A drone's battery lies in a trough of 1 mm sheet, 153.4 mm wide and 77.4 high outside, and this part closes either end of it. M3 nuts sit in the trough's sides 24 mm above and below mid-height, 5.9 mm in from its edge, and the case is strapped down on a 3 mm tray, whose top is 2.3 mm below the trough; under each end the tray has two slots of 35 x 5 mm with corners of 2.2 mm radius, centred 45 mm to each side and 10.2 mm in from the trough's edge, by which the case must be kept from sliding. The full case weighs 3.1 kg, landings reach 3 g, users handle it at every battery change, a lithium pack is inside, and 600 are needed a year.

The part is a shallow lid with tabs, handled daily and close to a lithium pack. I mould it in flame-retardant ABS.

It is 158 x 82 mm and 16 deep, with 2 mm walls round the trough and a 3 mm face. The walls have 0.6° of draft. The inside corner at the face has a 1 mm fillet, on which the sheet's edge would ride up. Four pads, 0.6 mm high, stop the sheet before that.

Two tabs, 30 mm wide at the root and 2.6 thick, reach 3 mm down into the tray's slots. Each leaves 0.3 mm to the slot's inner edge, so with one of these parts at each end the case can slide only that far along its length, and at most 1.7 mm sideways, where the tabs' corners meet the slots' rounded ones. In a 3 g knock one end's tabs carry 3.1 x 9.81 x 3 = 91 N, about 4 MPa in bending.

Holes of 3.4 mm in the sides meet the nuts. The face has a panel sunk by 1.2 mm, with six raised ribs.

The model, in CadQuery:

```python
"""Case end. Its face lies at z = 0 and looks up; y is the case's height."""

import math

import cadquery as cq

CLEAR = {2: 2.3, 2.5: 2.8, 3: 3.4, 4: 4.5, 5: 5.5}
TRAY_T = 3
CASE_TAB = (30, 2.6)
CASE_TAB_X = 45
CASE, CASE_ROUND, END_DEPTH, END_FACE, END_WALL, PANEL_DEPTH = (158, 220, 82), 4, 16, 3, 2, 1.2
END_FILLET, PAN_STOP = 1, (3, 4, 0.6)  # four pads inside each end stop the pan short of the fillet: length, width, height
PANEL, CASE_RIB, CASE_RIB_X, CASE_RIB_PITCH = (138, 59), (48, 8), 35, 14
PAN_T = 1
CASE_SCREW = (9.5, 24)
PAN = (CASE[0] - 2 * END_WALL - 0.6, CASE[1] - 2 * (END_FACE + PAN_STOP[2]), CASE[2] - 2 * END_WALL - 0.6)


def rounded(width, height, radius):
    """A rectangle with round corners."""
    return cq.Sketch().rect(width, height).vertices().fillet(radius)


CASE_SCREWS = [(side, up * CASE_SCREW[1]) for side in (1, -1) for up in (1, -1)]
pierced = True

end = (
    cq.Workplane("XY", origin=(0, 0, -END_DEPTH))
    .placeSketch(rounded(CASE[0], CASE[2], CASE_ROUND))
    .extrude(END_DEPTH, taper=0.6)
    .faces(">Z")
    .edges()
    .fillet(1.5)
)
hollow = (
    cq.Workplane("XY", origin=(0, 0, -END_DEPTH))
    .placeSketch(rounded(CASE[0] - 2 * END_WALL, CASE[2] - 2 * END_WALL, CASE_ROUND - END_WALL))
    .extrude(END_DEPTH - END_FACE, taper=0.6)
    .faces(">Z")
    .edges()
    .fillet(END_FILLET)
)
end = end.cut(hollow)

stops = (
    cq.Workplane("XY", origin=(0, 0, -END_FACE - PAN_STOP[2]))
    .pushPoints([(side * (PAN[0] - PAN_T) / 2, y) for side, y in CASE_SCREWS])
    .box(*PAN_STOP, centered=(True, True, False))
)
end = end.union(stops)

panel = cq.Workplane("XY").rect(*PANEL).extrude(-PANEL_DEPTH).edges("|Z").fillet(4)
ribs = (
    cq.Workplane("XY")
    .rarray(2 * CASE_RIB_X, CASE_RIB_PITCH, 2, 3)
    .rect(*CASE_RIB)
    .extrude(-PANEL_DEPTH)
    .edges("|Z")
    .fillet(2)
)
end = end.cut(panel.cut(ribs))

tab_height = TRAY_T + 1
tab_tip = CASE_TAB[0] / 2 - tab_height / math.tan(math.radians(75))
tab = (
    cq.Workplane("XY", origin=(0, 1 - CASE[2] / 2, -END_DEPTH))
    .polyline([(-CASE_TAB[0] / 2, 0), (-tab_tip, -tab_height), (tab_tip, -tab_height), (CASE_TAB[0] / 2, 0)])
    .close()
    .extrude(CASE_TAB[1], taper=1)
)
for x in (CASE_TAB_X, -CASE_TAB_X):
    end = end.union(tab.translate((x, 0, 0)))

if pierced:
    screws = (
        cq.Workplane("YZ")
        .pushPoints([(up * CASE_SCREW[1], -CASE_SCREW[0]) for up in (1, -1)])
        .circle(CLEAR[3] / 2)
        .extrude(CASE[0], both=True)
    )
    end = end.cut(screws)

result = end
```
